- Feeds four valves of a label applicator from one air inlet, and ties two walls of its housing together.
- Datum: the inner corner of side wall (z = 0) and front wall (y = 0), at the block's lower end (x = 0, x up). The corner's inside radius is 1.5 mm.
- Valves sit facing away from the side wall at y = 23, 33.5, 44 and 54.5. Each has five ports 7 mm apart about x = 25: exhaust, outlet, supply, outlet, exhaust. M2 screws stand 20.5 mm either side.
- The third valve's outlets share one line; the others need two each. M5 fittings, 8 to 10 mm across, point up.
- G1/8 supply from above, G1/8 silencer and M5 pressure tap below.
- M4 screws: side wall (x, y) = (10, 12.5) and (46, 63.5); front wall (x, z) = (16, 15) and (38, 15).
- Room: 60 x 74 x 39 mm. Up to 6 bar. 200 a year.

At 200 a year a drilled block needs no tooling, so this is milled 6061-T6, 56 x 71.5 x 28 mm, anodised.

Three 5 mm galleries run under the valve ports at z = 22: supply in the middle, exhaust on both sides. Their drilled ends take M6 plugs. The supply gallery stops 3 mm short of the cross-drilling that joins the exhausts to the silencer.

Outlets must pass the galleries, so their 3.3 mm risers run below, at z = 15 and z = 5. The 10 mm between these rows leaves 2 mm between 8 mm fittings. On the third valve one riser at z = 15 meets both outlets, which saves a fitting.

The inlet thread leaves 2.1 mm of metal to the valve face. At 6 bar that is about 0.6 x 9.73/(2 x 2.1) = 1.4 MPa.

A 1.5 mm chamfer clears the housing's inside bend, so the block sits flat on both walls. M4 threads in two faces make the tie.

The model, in CadQuery:

```python
"""Manifold. Three galleries run under the valves: exhaust, supply, exhaust. Risers take the working ports to the upper end, x = 56. As in the brief, x is up; top in the code is the valve face, z = 28."""

import cadquery as cq

PITCH = {2: 0.4, 3: 0.5, 4: 0.7, 5: 0.8, 6: 1}
G18 = 9.73
MANIFOLD_H = 56
MANIFOLD_W = 71.5
MANIFOLD_T = 28
MANIFOLD_BEVEL = 1.5
VALVE_Y = [23 + k * 10.5 for k in range(4)]  # swing, stroke, blow air, vacuum and support air
PORT_P, PORT_PITCH, PORT_D, VALVE_SCREW = 25, 7, 2.5, 20.5
GALLERY_D, GALLERY_Z, RISER_D, RISER_Z, OVERRUN = 5, 22, 3.3, (15, 5), 2
FEED_Y, VENT_Y, FEED_Z, SENSE_D = 12.5, 62, 21, 4.2
G18_CORE, FEED_THREAD, FEED_CORE, VENT_THREAD, VENT_CORE = 8.8, 7, 10, 5.5, 7.5
SUPPLY_PLUG_THREAD, VENT_PLUG_THREAD, SENSE_THREAD, PORT_THREAD, MANIFOLD_THREAD = 8, 7, 6, 5, 10
PORT_LOW, PORT_HIGH, EXHAUSTS = PORT_P - PORT_PITCH, PORT_P + PORT_PITCH, (PORT_P - 2 * PORT_PITCH, PORT_P + 2 * PORT_PITCH)
BLOW = 2  # the valve whose two halves share one outlet
OUTLETS = [(y, z) for k, y in enumerate(VALVE_Y) for z in RISER_Z[: 1 if k == BLOW else 2]]
MANIFOLD_SCREWS = [(10, 12.5), (46, 63.5)]
TIE_X, TIE_Z, TIE_THREAD = (16, 38), 15, 9.5

# The faces, each with its normal outward; the plane's name gives the order of a point's coordinates
VALVE_FACE = cq.Plane.named("XY", (0, 0, MANIFOLD_T))
BACK = cq.Plane.named("YX")
UPPER_END = cq.Plane.named("YZ", (MANIFOLD_H, 0, 0))
LOWER_END = cq.Plane.named("ZY")
SUPPLY_SIDE = cq.Plane.named("XZ")
VENT_SIDE = cq.Plane.named("ZX", (0, MANIFOLD_W, 0))


def holes(body, face, points, d, depth, bore=None):
    """Feature: holes that go down from each point of a face, with a counterbore's diameter and depth."""
    places = cq.Workplane(face).pushPoints(points)
    body = body.cut(places.circle(d / 2).extrude(-depth))
    if bore:
        places = cq.Workplane(face).pushPoints(points)
        body = body.cut(places.circle(bore[0] / 2).extrude(-bore[1]))
    return body


def tapped(body, face, points, d, depth):
    """Feature: blind threads, whose core holes run three pitches deeper."""
    body = holes(body, face, points, d, depth)
    return holes(body, face, points, d - PITCH[d], depth + 3 * PITCH[d])


def riser_end(y, z):
    return PORT_LOW if z == RISER_Z[1] or y == VALVE_Y[BLOW] else PORT_HIGH


top = MANIFOLD_T
manifold = (
    cq.Workplane("XY")
    .box(MANIFOLD_H, MANIFOLD_W, top, centered=False)
    .faces("<Y")
    .edges("<Z")
    .chamfer(MANIFOLD_BEVEL)  # clears the chassis' bend
)

supply, vents = [(PORT_P, GALLERY_Z)], [(GALLERY_Z, x) for x in EXHAUSTS]
manifold = holes(manifold, SUPPLY_SIDE, supply, GALLERY_D, VALVE_Y[-1] + OVERRUN)
manifold = holes(manifold, VENT_SIDE, vents, GALLERY_D, MANIFOLD_W - VALVE_Y[0] + OVERRUN)
manifold = holes(manifold, SUPPLY_SIDE, supply, 6, SUPPLY_PLUG_THREAD)
manifold = holes(manifold, VENT_SIDE, vents, 6, VENT_PLUG_THREAD)

feed, vent = (FEED_Y, FEED_Z), (FEED_Z, VENT_Y)
manifold = holes(manifold, UPPER_END, [feed], GALLERY_D, MANIFOLD_H - PORT_P + OVERRUN)
manifold = holes(manifold, LOWER_END, [vent], GALLERY_D, EXHAUSTS[1] + 2 * OVERRUN)
manifold = holes(manifold, UPPER_END, [feed], G18_CORE, FEED_CORE, bore=(G18, FEED_THREAD))
manifold = holes(manifold, LOWER_END, [vent], G18_CORE, VENT_CORE, bore=(G18, VENT_THREAD))
sense = [(FEED_Z, FEED_Y)]
manifold = holes(manifold, LOWER_END, sense, SENSE_D, PORT_P, bore=(5, SENSE_THREAD))

for y, z in OUTLETS:
    manifold = holes(manifold, UPPER_END, [(y, z)], RISER_D, MANIFOLD_H - riser_end(y, z))
    manifold = tapped(manifold, UPPER_END, [(y, z)], 5, PORT_THREAD)

for k, y in enumerate(VALVE_Y):
    manifold = holes(manifold, VALVE_FACE, [(x, y) for x in (PORT_P, *EXHAUSTS)], PORT_D, top - GALLERY_Z)
    manifold = holes(manifold, VALVE_FACE, [(PORT_HIGH, y)], PORT_D, top - RISER_Z[0])
    manifold = holes(manifold, VALVE_FACE, [(PORT_LOW, y)], PORT_D, top - RISER_Z[k != BLOW])
    manifold = tapped(manifold, VALVE_FACE, [(PORT_P + side * VALVE_SCREW, y) for side in (-1, 1)], 2, PORT_THREAD)

manifold = tapped(manifold, BACK, [(y, x) for x, y in MANIFOLD_SCREWS], 4, MANIFOLD_THREAD)
manifold = tapped(manifold, SUPPLY_SIDE, [(x, TIE_Z) for x in TIE_X], 4, TIE_THREAD)

result = manifold
```
